A cleaning robot's brush head rolls about a fore-and-aft pin on the hull's front wall. We need a fixed projection on that wall with two jobs: to end the roll at 1.5 degrees each way, and to carry the foot of a balance spring.

Measure from the roll axis and the wall's outer face. The head's 4 mm steel plate stands 4.5 to 8.5 mm ahead of the wall. It has a window 33 wide and 12.9 high, centred 80 mm to the right of the axis and 15 below it; your piece passes through. The spring stands upright 80 mm to the right and 34 mm ahead of the wall. Its Ø22 plug rests 11 mm below the axis, has a Ø8 pip 3.5 long underneath, and presses down with 161 N. The hull is aluminium. Water and grit reach everything here. Make 300 a year.

The window and the roll angle settle the thickness. With a lug 28 mm wide, the outer edge lies 94 mm from the axis and moves 94 × sin 1.5° = 2.5 mm each way. That leaves 12.9 − 4.9 = 8 mm of metal. The 28 mm width also leaves 2.5 mm to each side of the window.

It is a flat lug, laser cut from 8 mm 5052 aluminium, which can be welded to the hull all round without a hole through the wall. It stands out 47 mm, enough to carry the whole 22 mm plug centred at 34 mm. An 8.2 mm hole takes the pip, and being open below it drains.

The spring bends the root with 161 × 34 = 5,470 N mm. On a 28 × 8 mm section that is 18 MPa, low even for metal softened by welding. The front corners are rounded to 8 mm.

The part in CadQuery (millimetres):

```python
"""Roll stop: x to the right, y ahead from the wall's outer face, z up from the lug's underside.

The origin lies 80 mm to the right of the roll axis and 19 mm below it. HULL_Y (the wall's outer face) and SPRING_Y are measured forward from the middle of the hull.
"""

import cadquery as cq

HULL_Y = 304
BUSH_PLAY = 0.2
PIP = (8, 3.5)
LUG = (28, 47, 8)
SPRING_Y = 338

lug = (
    cq.Workplane("XY")
    .box(*LUG, centered=(True, False, False))
    .edges("|Z and >Y")
    .fillet(8)
    .cut(
        cq.Workplane("XY")
        .center(0, SPRING_Y - HULL_Y)
        .circle((PIP[0] + BUSH_PLAY) / 2)
        .extrude(LUG[2])
    )
)

result = lug
```
